This is the front panel of a soldering machine's temperature control; 300 are needed a year. It closes an opening in the front wall and carries the control's board on its back.

All positions are (x, z) in mm from the board's centre, seen from the front.
- Wall opening: corners (-53, -49), (55, -49), (55, 24), (38, 30), (-53, 30).
- M3 threads in the wall: (-58.5, 34.5), (-58.5, -53.5), (58, -53.5).
- Display 37.6 × 19 at (-21.5, 4.5).
- Keys, 8 across, at (19, 14), (19, -5), (40, 4.5).
- Snap-in mains switch, cut-out 19.2 × 13, at (-39, -36.5).
- Snap plug for a 16 hole at (37.5, -36.5).
- Board fixings behind (-46, ±18.5) and (33, ±18.5): these places stay whole.
- Fingers touch it all day, and it must take an earth connection.

The panel must take an earth connection, so it has to be metal. Flat 1.2 mm DC01 does this: the laser cuts every opening in one go, tumbling takes the sharp edges off, and powder coats it. Bushes for the board and the earth lead are welded to the back, so their screws don't show in front.

The plate is 125 mm wide and laps the wall opening by 9 mm at the left and the foot and 8 mm at the right. That lap holds the three screws, in 3.4 mm holes. The top is a shallow arch that falls away to the right, where a fourth screw would have stood.

Display and keys stand on the board and come through the plate, so their openings are 1 mm larger than they are: 38.6 × 20 and 9 mm round. Switch and plug snap into the sheet itself and get their exact cut-outs.

The model, in build123d:

```python
"""Faceplate."""

from build123d import *

SKIN = 1.2
PANEL_OUTLINE = [(40, 92, 3), (165, 92, 3), (165, 174.5, 3), (136, 191.5, 90), (98, 197.5, 90), (60, 188, 60), (40, 188, 3)]
PANEL_SCREWS = [(43.5, 184.5), (43.5, 96.5), (160, 96.5)]
DIGITS_AT, DIGITS = (80.5, 154.5), (37.6, 19, 7)
KEYS, KEY_D, PANEL_PLAY = [(121, 164), (121, 145), (142, 154.5)], 8, 1
HEAT_SWITCH_AT, HEAT_SWITCH_HOLE = (63, 113.5), (19.2, 13)
BLANK_AT, BLANK_HOLE = (139.5, 113.5), 16
TEMP_BOARD_AT = (102, 150)
CLEARANCE = {3: 3.4, 4: 4.5, 5: 5.5}
FRONT = (0, -1, 0)


def rounded(points):
    """A polygon of (u, v) or (u, v, corner radius)."""
    with BuildSketch() as outline:
        Polygon(*[p[:2] for p in points], align=None)
        for u, v, radius in [p for p in points if len(p) > 2]:
            fillet(outline.vertices().sort_by_distance((u, v, 0))[0], radius)
    face = outline.face()
    return face if face.normal_at().Z > 0 else -face


def faceplate_face():
    with BuildSketch() as plate:
        add(rounded(PANEL_OUTLINE))
        with Locations(DIGITS_AT):
            Rectangle(DIGITS[0] + PANEL_PLAY, DIGITS[1] + PANEL_PLAY, mode=Mode.SUBTRACT)
        with Locations(HEAT_SWITCH_AT):
            Rectangle(*HEAT_SWITCH_HOLE, mode=Mode.SUBTRACT)
        for d, spots in [(KEY_D + PANEL_PLAY, KEYS), (BLANK_HOLE, [BLANK_AT]), (CLEARANCE[3], PANEL_SCREWS)]:
            with Locations(*spots):
                Circle(d / 2, mode=Mode.SUBTRACT)
    return Pos(-TEMP_BOARD_AT[0], -TEMP_BOARD_AT[1]) * plate.face()


with BuildPart() as plate:
    extrude(Plane.XZ * faceplate_face(), SKIN, dir=FRONT)

result = plate.part
```
